A narrow drive box beside a rice hopper holds a motor, a chain and switches. Two upright side plates carry everything. Design the skin that closes the gap between them.

- The plates are 84 mm apart, 410 mm long and 158 mm high, with 20 mm outside radii at the corners.
- The inner plate stays with the skin for good. The outer one, with the motor, must pull away sideways.
- At the front a separate button panel covers the height from 23 to 135 mm above the bottom. Its contact blocks reach into the box.
- Cables enter through the bottom, 320 mm from the front and 24 mm from the outer plate, through a 30 mm hole.
- Steam and wet cloths outside; hands touch it.
- Volume: 60 a year.

One strip can go round the top, back and bottom and turn onto the front at both ends, which leaves no seams across the corners. I use 1.5 mm stainless 304, cut flat by laser with its cable hole, then rolled at four corners to the plates' 20 mm outside radius.

The strip is 83.8 mm wide for the 84 mm gap. It is welded to the inner plate, and the 0.2 mm left at the other edge lets the outer plate come away with its motor. Left open, that slit would run round the corners and along the top, where a wet cloth would feed water through it onto the switches. So before the box is shut, the strip's free edge gets a 2 mm bead of food-grade silicone, which sets against the outer plate; a film of grease on the plate's face lets it still pull away. What squeezes out is wiped flush outside, and the bead sets before the button panel goes on, so that its fumes stay off the contacts. A bead that tears when the plate comes off is laid anew.

Its two ends stop at the front, 27 and 131 mm above the bottom. The opening of 104 mm takes the contact blocks, and the button panel overlaps each end by 4 mm.

The shape is too large to tumble, so the cut edges are broken by hand before anyone wipes it down.

The model, in build123d:

```python
"""Box wrap. Its origin lies midway between the plates, at the box's front and bottom; the outer plate is toward -x, the back toward +y."""

import math
from build123d import *

SHEET = 1.5
BOX_XS, BOX_T, BOX_YS, BOX_Z, BOX_TOP, BOX_CORNER, FACE_ZS = (-244, -144), 8, (320, 730), 1054, 1212, 20, (1077, 1189)
TOP_WAY = (-212, 640)
TOP_WAY_D = 30
X, Y, Z = Vector(1, 0, 0), Vector(0, 1, 0), Vector(0, 0, 1)
ADD = Mode.ADD
CUT = Mode.SUBTRACT


def about(place):
    """Within this, features are sized in the machine's frame, and the piece keeps its own origin at place."""
    return Locations(place.inverse())


def outline(*corners):
    """A sketch through corners (x, y) or (x, y, radius)."""
    points, runs, edges = [Vector(c[0], c[1]) for c in corners], [], []
    for k, (c, p) in enumerate(zip(corners, points)):
        if len(c) == 2 or not c[2]:
            runs.append([p])
            continue
        a, b = (points[k - 1] - p).normalized(), (points[(k + 1) % len(points)] - p).normalized()
        half = math.acos(a.dot(b)) / 2
        runs.append([p + a * (c[2] / math.tan(half)), p + (a + b).normalized() * (c[2] / math.sin(half) - c[2]), p + b * (c[2] / math.tan(half))])
    for run, after in zip(runs, runs[1:] + runs[:1]):
        if len(run) == 3:
            edges.append(Edge.make_three_point_arc(*run))
        if (after[0] - run[-1]).length > 1e-6:
            edges.append(Edge.make_line(run[-1], after[0]))
    return Face(Wire(edges))


def disc(d, centre=(0, 0)):
    return Pos(*centre) * Face(Wire.make_circle(d / 2))


def strip_side(path, offset, radius, t=0):
    """The corners that lie offset to the left of path; each has its own radius, if any, and t more on the outside of a bend."""
    points = [Vector(p[0], p[1]) for p in path]
    ways, corners = [(b - a).normalized() for a, b in zip(points, points[1:])], []
    for k, p in enumerate(points):
        a, b = ways[max(k - 1, 0)], ways[min(k, len(ways) - 1)]
        q = p + Z.cross(a + b) * (offset / (1 + a.dot(b)))
        inside = path[k][2] if len(path[k]) > 2 else radius
        corners.append((q.X, q.Y, 0 if k in (0, len(ways)) else inside + abs(t) * (a.cross(b).Z * t < 0)))
    return corners


def strip(path, t=SHEET, radius=SHEET, shift=0):
    """The section of bent sheet, t thick, along path (x, y) or (x, y, inside radius), or shifted to its left."""
    return outline(*strip_side(path, shift + t / 2, radius, t), *reversed(strip_side(path, shift - t / 2, radius, -t)))


def slab(axis, sketch, start, end, mode=ADD):
    """Extrudes a sketch along "x" (drawn in y, z), "y" (in x, z) or "z" (in x, y)."""
    plane, way = {"x": (Plane.YZ, X), "y": (Plane.XZ, Y), "z": (Plane.XY, Z)}[axis]
    add(Solid.extrude(Pos(way * start) * (plane * sketch), way * (end - start)), mode=mode)


def drill(axis, d, centres, start, end, mode=CUT):
    """Plain holes along an axis; with ADD, round bosses."""
    plane, way = {"x": (Plane.YZ, X), "y": (Plane.XZ, Y), "z": (Plane.XY, Z)}[axis]
    add([Solid.extrude(Pos(way * start) * (plane * disc(d, c)), way * (end - start)) for c in centres], mode=mode)


BOX = Pos(sum(BOX_XS) / 2, BOX_YS[0], BOX_Z)
BOX_IN = (BOX_XS[0] + BOX_T, BOX_XS[1] - BOX_T)

(y0, y1), z0, z1 = (BOX_YS[0] + SHEET / 2, BOX_YS[1] - SHEET / 2), BOX_Z + SHEET / 2, BOX_TOP - SHEET / 2
with BuildPart() as part, about(BOX):
    # 0.2 short of the outer plate: a bead of silicone on this edge fills the slit, and parts from the greased plate
    slab("x", strip([(y0, FACE_ZS[1] - 4), (y0, z1), (y1, z1), (y1, z0), (y0, z0), (y0, FACE_ZS[0] + 4)], radius=BOX_CORNER - SHEET), BOX_IN[0] + 0.2, BOX_IN[1])
    drill("z", TOP_WAY_D, [TOP_WAY], BOX_Z, BOX_Z + SHEET)

result = part.part
```
